A robot's hand-held teach pendant of 1.6 kg needs its back half, 500 a year, to be carried all day with gloves, and dropped now and then. It meets the front half on a plane, with the same outline of 348 x 231, waisted at both sides for the hands; the front half has eight bosses for 2.9 x 9.5 tapping screws, at 40 and 120 to each side of the screen's middle and 116.5 above and 99.5 below it. Under that plane a touch computer hangs 6.5 deep, a switch 8 deep, and the cables need about 20 more, while an enabling switch and a cable gland, both with a 16 mm thread and a nut, go through the right-hand side, 14 below the plane.

The waisted outline and the thin walls suit moulding, and at 500 a year the tool pays over a few years. PC-ABS is tough enough for drops. The outer wall is 2.5 everywhere to avoid sink marks, and the sides have 2° of draft so that the shell leaves the mould.

It is 34 deep, which leaves room for the cable loops under computer and switch. The lower edge is rounded by 4 for the hands.

Short screws can't reach up from the back, so eight notches run up the long sides, 9 wide at the back and, by their draft, 6.8 at the top, to floors 3 thick at the parting plane. Of each 9.5 mm screw 6.5 then grips in the front's boss. The notches' walls also stiffen the long sides.

The two 16.2 holes lie across the mould's opening direction. Slides for them would make the tool dearer, so they are drilled afterwards in a jig, square to the drafted wall, so that the nuts sit flat.

CAD program (build123d, mm):

```python
"""Pendant rear shell. Its back lies on z = 0 and the parting plane at z = 34; x and y run from the screen's middle."""

import functools
import math
from dataclasses import dataclass
from build123d import *

DRAFT = 1.5
PITCH = {2: 0.4, 2.5: 0.45, 3: 0.5, 4: 0.7, 5: 0.8, 6: 1, 8: 1, 12: 1, 30: 1}
DRILL_POINT = 140
PENDANT = [(156, 124), (174, 99), (173, 82), (142, 47), (148, 25), (142, 10), (148, -6), (142, -21), (143, -36), (166, -60), (162, -80), (136, -107)]
PENDANT_SEAM = 34
PENDANT_WALL = 2.5
PENDANT_SCREWS = [(x, y) for x in (-120, -40, 40, 120) for y in (-99.5, 116.5)]
SWITCH_HOLE = 16.2
SIDE_HOLE_Z = 20


def lean(height, degrees=DRAFT):
    return height * math.tan(math.radians(degrees))


def above(z):
    return Plane.XY.offset(z)


def outline(points, plane=Plane.XY, radius=0):
    """A sketch of a polygon, its corners rounded."""
    turning = sum(a[0] * b[1] - a[1] * b[0] for a, b in zip(points, [*points[1:], points[0]]))
    with BuildSketch(plane) as sketch:
        Polygon(*(points if turning > 0 else points[::-1]), align=None)
        if radius:
            fillet(sketch.vertices(), radius)
    return sketch.sketch


@dataclass
class Holes:
    """Like holes. Each mouth is a plane that looks out of the piece; a tapped hole's d is its thread."""

    name: str
    mouths: list
    d: float
    depth: float
    through: bool = False
    tapped: bool = False
    reamed: bool = False
    counterbore: tuple = None  # across, deep
    countersink: float = 0

    core = property(lambda h: round(h.d - PITCH[h.d], 2) if h.tapped else h.d - 0.2 * h.reamed)
    drilled = property(lambda h: h.depth + (0 if h.through else 1.6 * PITCH[h.d] if h.tapped else 0.6 * h.reamed))

    def section(self):
        wall = [(self.d / 2, 0), (self.d / 2, -self.depth)]
        if self.counterbore:
            across, deep = self.counterbore
            wall[:1] = [(across / 2, 0), (across / 2, -deep), (self.d / 2, -deep)]
        if self.countersink:
            wall[:1] = [(self.countersink / 2, 0), (self.d / 2, (self.d - self.countersink) / 2)]
        if self.drilled > self.depth:
            wall += [(self.core / 2, -self.depth), (self.core / 2, -self.drilled)]
        point = 0 if self.through else lean(self.core / 2, 90 - DRILL_POINT / 2)
        return [(0, 0), *wall, (0, -self.drilled - point)]

    def seats(self):
        """Where the screws' heads bear."""
        return [mouth.offset(-self.counterbore[1] if self.counterbore else 0).location for mouth in self.mouths]


def mouths(z, spots, way=1):
    return [Plane((x, y, z), x_dir=(1, 0, 0), z_dir=(0, 0, way)) for x, y in spots]


def drill(*patterns):
    """Cuts holes into the piece being built."""
    for holes in patterns:
        bit = revolve(outline(holes.section(), Plane.XZ), Axis.Z, mode=Mode.PRIVATE)
        add([mouth.location * bit for mouth in holes.mouths], mode=Mode.SUBTRACT, clean=False)


def tapered(sketch, amount, taper=DRAFT):
    """A drafted prism, to be added to a piece or cut from it."""
    with BuildPart() as prism:
        extrude(sketch, amount, taper=taper)
    return prism.part


PENDANT_DRAFT = 2
WELL_W = 9
WELL_FLOOR = 3


def pendant_tub(way, height, wall=0):
    """A drafted tub that stands up or hangs down from the seam; with a wall, the room in it."""
    seam = Plane((0, 0, PENDANT_SEAM), x_dir=(way, 0, 0), z_dir=(0, 0, way))
    with BuildPart() as tub:
        with BuildSketch(seam):
            add(outline([*PENDANT, *((-x, y) for x, y in PENDANT[::-1])], radius=10))
            if wall:
                offset(amount=-wall)
        extrude(amount=height - wall, taper=PENDANT_DRAFT)
        fillet(tub.edges().group_by(Axis.Z)[-1 if way > 0 else 0], 4 - wall)
    return tub.part


def pendant_side(corner):
    """The middle of the rear shell's drafted wall between that corner of the outline and the next."""
    a, b = (Vector(*p, PENDANT_SEAM) for p in PENDANT[corner:corner + 2])
    upright = Plane((a + b) / 2, x_dir=a - b, z_dir=(a - b).cross(Vector(0, 0, 1)))
    return Plane(upright.location * Rot(PENDANT_DRAFT, 0, 0) * Pos(0, SIDE_HOLE_Z - PENDANT_SEAM))


def side_holes():
    return Holes("enabling switch and gland", [pendant_side(2), pendant_side(10)], SWITCH_HOLE, PENDANT_WALL + 0.5, through=True)


def pendant_wells(width, top):
    """Notches in the long sides, up which the screws go."""
    with BuildSketch(above(-1)) as slot:
        with Locations((0, 10)):
            SlotCenterToCenter(20, width, rotation=90)
    well = tapered(slot.sketch, top + 1, PENDANT_DRAFT)
    return [Pos(x, y) * Rot(0, 0, 180 * (y < 0)) * well for x, y in PENDANT_SCREWS]


@functools.cache
def pendant_room():
    with BuildPart() as room:
        add(pendant_tub(-1, PENDANT_SEAM, PENDANT_WALL))
        add(pendant_wells(WELL_W + 4, PENDANT_SEAM + 1), mode=Mode.SUBTRACT)
    return room.part


def pendant_screw_holes():
    return Holes("shell screws", mouths(PENDANT_SEAM - WELL_FLOOR, PENDANT_SCREWS, -1), 3.2, WELL_FLOOR, through=True)


def pendant_moulding():
    with BuildPart() as back:
        add(pendant_tub(-1, PENDANT_SEAM))
        add(pendant_room(), mode=Mode.SUBTRACT)
        add(pendant_wells(WELL_W, PENDANT_SEAM - WELL_FLOOR), mode=Mode.SUBTRACT)
        drill(pendant_screw_holes())
    return back.part


def point(frame, *local):
    return [round(v, 3) for v in (frame * Pos(*local)).position]


with BuildPart() as back:
    add(pendant_moulding())
    drill(side_holes())

result = back.part
```
